In a soldering fixture, a shelf of small parts stands above a base plate. This part supports one corner of the shelf; four are used, in left and right positions. Datum: the base plate's top, on the line of the shelf's edge, at the pillar's middle; y runs in under the shelf.

- The shelf is 10 mm thick, its underside at z = 22. Its edge lies at y = 0, and its side edge 7 mm outboard of the middle. An M4 screw comes down through it at y = 13, 7.5 mm inboard, and reaches 10 mm below it.
- The base plate is 8 mm thick with M4 threads at (±7.5, −12).
- A fixed box passes 15 mm outboard of the middle. A wall may stand at y = −25. Nothing may rise above the shelf's top.
- Worst load: 80 N down on one corner.
- Hot solder drops fall on it, and bare leads may touch it without shorting.
- Quantity: 2,400 a year.

Hot solder and bare leads rule out metal, so I mill the pillar from thick phenolic laminate. It is 26 mm wide and 43 mm long, with a step: the shelf rests at 22 mm, and the nose behind its edge rises to 32 mm, flush with the shelf's top.

Strength is no issue. The shelf covers 20 × 20 mm of the step, so eighty newtons make 0.2 MPa.

Two M4 screws through the nose hold it down. Their heads are sunk 14.5 mm, which leaves 17.5 mm of laminate, so a 25 mm screw puts 7.5 mm of thread into the 8 mm plate.

The shelf needs only one thread per corner, but on opposite sides for left and right. I tap both, at x = ±7.5, so one piece fits all four corners. They are 12 mm deep, because threads in laminate need length.

CAD program (CadQuery, mm):

```python
"""Fixture pillar."""

import math
import cadquery as cq

PITCH = {2: 0.4, 3: 0.5, 4: 0.7, 5: 0.8, 6: 1, 8: 1.25}
CLEARANCE = {2: 2.4, 3: 3.4, 4: 4.5, 5: 5.5, 6: 6.6, 8: 9}
COUNTERBORE = {2: 4.3, 3: 6.2, 4: 7.5, 5: 9.5, 6: 11, 8: 14}


def both(half):
    return (-half, half)


def grid(us, vs):
    return [(u, v) for u in us for v in vs]


PILLAR_W, PILLAR_H, PILLAR_NOSE, PILLAR_STEP, PILLAR_SINK = 26, 32, 23, 20, 14.5
PILLAR_SCREWS, PILLAR_TAPS = grid(both(7.5), [-12]), grid(both(7.5), [13])
SHELF_T = 10


def blind_tap(m, depth, spare=3):
    """A thread whose core hole goes some pitches deeper."""
    core, bottom = m - PITCH[m], depth + spare * PITCH[m]
    tip = bottom + core / 2 / math.tan(math.radians(140 / 2))
    return (
        cq.Workplane("XZ")
        .polyline([
            (0, 0),
            (m / 2, 0),
            (m / 2, -depth),
            (core / 2, -depth),
            (core / 2, -bottom),
            (0, -tip),
        ])
        .close()
        .revolve(360, (0, 0), (0, 1))
    )


pillar = (
    cq.Workplane("YZ")
    .polyline([
        (-PILLAR_NOSE, 0),
        (PILLAR_STEP, 0),
        (PILLAR_STEP, PILLAR_H - SHELF_T),
        (0, PILLAR_H - SHELF_T),
        (0, PILLAR_H),
        (-PILLAR_NOSE, PILLAR_H),
    ])
    .close()
    .extrude(PILLAR_W / 2, both=True)
    .copyWorkplane(cq.Workplane("XY", origin=(0, 0, PILLAR_H)))
    .pushPoints(PILLAR_SCREWS)
    .cboreHole(CLEARANCE[4], COUNTERBORE[4], PILLAR_SINK)
)

tap = blind_tap(4, 12)
for x, y in PILLAR_TAPS:
    pillar = pillar.cut(tap.translate((x, y, PILLAR_H - SHELF_T)))

result = pillar
```
